- Job: the backbone of a small crawling toy robot. A child glues or tapes the robot's main units to it.
- Datum: front end, on the centre line.
- On top: a head block, 20 x 10 mm, from 0 to 20 mm; a cell holder on a tape bed 19 mm wide, from 54.5 to 104.5 mm.
- Underneath: a gear motor on a tape bed 19 mm wide, from 1.8 to 36.8 mm; an axle block, 10 x 10 mm, from 95 to 105 mm.
- Two leads drop past the tail behind 105.5 mm and must hang free.
- Load: a robot of up to 120 g, carried at the drive shaft (11 mm) and the rear axle (100 mm). When stalled, the gear motor also twists its bed with 0.147 N m.
- Dry indoor use; white glue and adhesive tape must hold.
- 50,000 a year, for a cheap kit.

White glue and tape both have to hold on this piece, and pine takes both. It needs no tooling: a planed lath is cross-cut, with the grain running along the length.

The length is 105 mm. That ends flush with the axle block and stays clear of the leads. A width of 20 mm leaves 0.5 mm beside the 19 mm tape beds, so a child has a little room to place them.

Strength hardly matters at 3 mm thick. With the whole 1.2 N in the middle of the 89 mm span, the moment is 1.2 × 89 / 4 = 27 N mm. With the stalled motor's 147 N mm on top, a section modulus of 30 mm³ sees 5.8 MPa, which is little for pine. There are no holes or notches, because nothing is screwed on.

CAD program (CadQuery, mm):

```python
"""Strip."""

import cadquery as cq

STRIP_L = 105
STRIP_W = 20
STRIP_T = 3

result = cq.Workplane("XY").box(STRIP_L, STRIP_W, STRIP_T, centered=(False, True, False))
```
